On a sealed boiler's roof, this part joins a concentric flue, a 60 mm gas pipe inside a 100 mm air pipe, to the case and to the gas duct within; 8.3 l/s of air comes in and wet gas up to 86 °C goes out. From its seat on the roof and the flue axis, the roof has a 113 mm hole, a foam ring 131 to 141 across and 1.5 thick, and three 2.9 mm screws from below at radius 60.5 (20, 160 and 270 degrees from the right, 270 being the front); bought lip seals need seats of 71 and 108 mm, the flue's clamp grips a 127 mm neck from 3 to 6 up and fits two 4 mm pegs on the rim, over the screws at 20 and 160 degrees, and a 14 mm clip block across the neck at the front, and the duct's 57 x 3 O-ring, in a 62.2 mm seat, lies 61 to 65 down and slides up 4 as the duct warms, and 8 when the duct is lifted out for cleaning. An M5 sampling tail points at 337°, 41.5 down; 100,000 a year.

Two sockets, one inside the other, with air flowing between them, make one polypropylene moulding. The mould's halves meet in the air way, and two slides form the neck for the clamp.

Six ribs 2 mm thick join the sockets and stop the air pipe 25 mm down; a ledge stops the gas pipe at 33. Where the air way is narrowest, round the gas socket, it is about 3,200 mm², so 8.3 l/s passes at 2.6 m/s.

Below, a 57.4 mm spigot runs to 71 down. It leaves 2.4 mm for the 3 mm O-ring, a 20% squeeze, and the ring can slide up it. Because the spigot stands inside the duct, condensate drips into the duct and not past the joint.

A groove 1 mm deep under the flange holds the foam ring and squeezes it by a third. The sampling hole is drilled and tapped in a pad below the gas pipe's end.

CAD program (CadQuery, mm):

```python
"""Flue top."""

from math import atan2, cos, degrees, radians, sin, tan
import cadquery as cq

HEIGHT = 700
THIN = 0.91
TOP_Z = HEIGHT - THIN
FLUE = (0, -155)  # 60/100 concentric flue
WELL_DEPTH = 4
WELL_Z = TOP_Z - WELL_DEPTH
SAMPLE_POINT = (78, -188)
M5 = 5
PILOT = 2.3
MANIFOLD_TOP = 636
FLUE_TOP_SCREWS = [(60.5 * cos(radians(a)), 60.5 * sin(radians(a))) for a in (20, 160, 270)]
SAMPLE_Z, SAMPLE_WAY = -41.5, (cq.Vector(*SAMPLE_POINT) - cq.Vector(*FLUE)).normalized()  # under the flue pipe's end


def turned(*profile):
    """A solid of revolution about z, from (radius, z) corners."""
    return cq.Workplane("XZ").polyline(profile).close().revolve(360, (0, 0, 0), (0, 1, 0))


def post(d, z0, z1, draft=0):
    """A round boss or core pin, d across at z0, that narrows toward z1."""
    return turned((0, z0), (d / 2, z0), (d / 2 - abs(z1 - z0) * tan(radians(draft)), z1), (0, z1))


def prism(width, height, radius, at, z0, z1, draft):
    """A rounded rectangle at z0, raised or sunk to z1 with draft."""
    outline = cq.Sketch().rect(width, height).vertices().fillet(radius)
    solid = cq.Workplane("XY").placeSketch(outline).extrude(abs(z1 - z0), taper=draft)
    if z1 < z0:
        solid = solid.mirror("XY")
    return solid.translate((at[0], at[1], z0))


TOP_SPIGOT_R = 28.7
FLUE_TOP_FLANGE, FLUE_SPLIT, FLUE_RIBS, FLUE_SEAL_D, AIR_SEAL_D = 73, -10, 6, 71, 108
AIR_STOP, FLUE_STOP, FLUE_END, COLLAR_GROOVE = -25, -33, MANIFOLD_TOP - WELL_Z - 12, (3, 7)  # the elbow's clamp grips under the collar's flare
FLUE_GASKET, SAMPLE_PAD = (65.5, 70.5, 1.5), 32.5

(low, high), seat, r = COLLAR_GROOVE, AIR_SEAL_D / 2, TOP_SPIGOT_R

rib = prism(20, 2, 0.3, (41.5, 0), FLUE_SPLIT, FLUE_STOP, 0.6).cut(
    turned((38.2, FLUE_SPLIT), (39, AIR_STOP), (60, AIR_STOP), (60, FLUE_SPLIT))
)

# socket for the 100 mm air duct, 35 deep from the rim to the ribs
top = turned(
    (FLUE_TOP_FLANGE, 0), (FLUE_TOP_FLANGE - 0.1, low - 0.4), (63.5, low), (63.5, high - 1),
    (65, high + 0.8), (64.9, 9.3), (64.2, 10), (58.5, 10), (seat + 0.1, 4), (seat, -5),
    (50.7, -5), (50.4, FLUE_STOP), (52.2, FLUE_STOP), (52.6, -7), (55.9, -7), (56.1, 3.2),
    (59.5, 7.7), (61, 7.7), (61.2, 0), (FLUE_GASKET[0] - 0.5, 0), (FLUE_GASKET[0] - 0.4, 1),
    (FLUE_GASKET[1] + 0.4, 1), (FLUE_GASKET[1] + 0.5, 0),
)
for i in range(FLUE_RIBS):
    top = top.union(rib.rotate((0, 0, 0), (0, 0, 1), 30 + i * 360 / FLUE_RIBS))

# and for the 60 mm flue
top = top.union(turned(
    (38.2, FLUE_SPLIT), (38, 3), (FLUE_SEAL_D / 2 + 0.1, 3), (FLUE_SEAL_D / 2, -7.5),
    (30.6, -7.5), (30.3, FLUE_STOP), (r - 2, FLUE_STOP), (r - 2.4, FLUE_END),
    (r - 1, FLUE_END), (r, FLUE_END + 2.5), (r + 0.3, FLUE_STOP - 2.5),
    (32.55, FLUE_STOP - 2.5), (32.8, FLUE_SPLIT),
))

# pad for the sampling tail
pad = prism(5, 10, 1, (SAMPLE_PAD - 2.5, 0), FLUE_STOP - 2, SAMPLE_Z - 5.5, 0.6)
top = top.union(pad.rotate((0, 0, 0), (0, 0, 1), degrees(atan2(SAMPLE_WAY.y, SAMPLE_WAY.x))))

for x, y in FLUE_TOP_SCREWS:
    top = top.union(post(5.6, 8.5, 0, 1).translate((x, y, 0)))
    top = top.cut(post(PILOT, 0, 7, 0.5).translate((x, y, 0)))

# pegs and clip for the elbow's clamp, which comes with the flue
for x, y in FLUE_TOP_SCREWS[:2]:
    top = top.union(post(4, 9.5, 14, 3).translate((x, y, 0)))
top = top.union(prism(14, 3.5, 0.5, (0, -64.4), low - 0.5, high + 0.8, 2))

# tapped hole for the sampling tail, through the pad into the flue
sample_hole = (
    cq.Workplane(cq.Plane(
        origin=SAMPLE_WAY * SAMPLE_PAD + cq.Vector(0, 0, SAMPLE_Z),
        xDir=(0, 0, 1),
        normal=SAMPLE_WAY * -1,
    ))
    .circle(M5 / 2)
    .extrude(8.5)
)

result = top.cut(sample_hole)
```
